Racing quadcopters get a fresh battery every few minutes, so the pack is strapped on rather than screwed. This part carries it above the body. 2,000 a year.

The pack is 64 x 34 x 23 mm and weighs 102 g. Leave room for packs up to 72 mm long, on a soft pad, 3 mm thick, glued to your part. Two hook-and-loop straps, 17 mm wide and 1.4 mm thick, go round pack and part together, centred about 16 mm either side of the middle. They must not creep along it.

The roof of the body below has M2.5 holes at (±19.4, ±34) from the middle of your part, the second figure lengthwise. Spacers 3 mm high stand on them. Screw heads are 4.7 mm across and 1.4 mm high, and must not touch the pack. At full thrust the pack presses down with about 6.5 N.

The load is small and the shape is flat, so 1.5 mm phenolic laminate, routed in one set-up, is enough. On its 3 mm spacers it leaves room for the 1.4 mm straps to pass underneath.

Under the straps the tray is 34 mm wide, the same as the pack, so the straps lie straight down both. Toward the ends it widens to 45 mm, in four ears. They hold the screws and keep the straps from creeping off lengthwise. Toward the middle, friction alone would let each strap creep 7.5 mm, until they meet. So each long side has a lug midway between the straps, 12 mm long and 2 mm proud, with 1 mm radii at its roots. It stands out further than the straps are thick, and stops each after about 1.5 mm.

The screws stand 19.4 mm out, so their heads lie beside the pack, not under it, and the pad holds it above them. With the screws beside the pack, the whole 74 mm of length serves as bed, and a 72 mm pad fits.

Three hexagonal openings, 13 mm across flats, take out about 1 g. They leave bars between them, and the pad bridges the openings.

CAD program (CadQuery, mm):

```python
"""Battery tray."""

from math import cos, pi

import cadquery as cq

PLATE = 1.5
M25_HOLE = 2.7
ROUTED = 1  # least inside radius of a routed plate
PACK_W = 34
TRAY_SCREW = (19.4, 34)  # beside the pack, not under it
STRAP_LUG = (12, 2)  # keeps the straps apart: its length, and how far it stands out

x, y = TRAY_SCREW
# (x, y, radius) corners of one quarter
ear = [(x + 3.2, y + 3.2, 3), (x + 3.2, y - 2.5, 2), (PACK_W / 2, y - 7, 2)]
lug = [(PACK_W / 2, STRAP_LUG[0] / 2, ROUTED), (PACK_W / 2 + STRAP_LUG[1], STRAP_LUG[0] / 2, 0.5)]

right = [(u, -v) for u, v, _ in ear + lug] + [(u, v) for u, v, _ in reversed(ear + lug)]
left = [(-u, v) for u, v in reversed(right)]
tray = cq.Workplane("XY").polyline(right + left).close().extrude(PLATE)

for u, v, radius in ear + lug:
    tray = (
        tray.edges("|Z")
        .filter(lambda e: abs(abs(e.Center().x) - u) < 0.01 and abs(abs(e.Center().y) - v) < 0.01)
        .fillet(radius)
    )

windows = (
    cq.Workplane("XY")
    .rarray(1, 19, 1, 3)
    .polygon(6, 13 / cos(pi / 6))  # 13 across flats
    .extrude(PLATE)
    .edges("|Z")
    .fillet(ROUTED)  # the router's corner
)

result = (
    tray.cut(windows)
    .faces(">Z")
    .workplane(origin=(0, 0, PLATE))
    .rarray(2 * x, 2 * y, 2, 2)
    .hole(M25_HOLE)
)
```
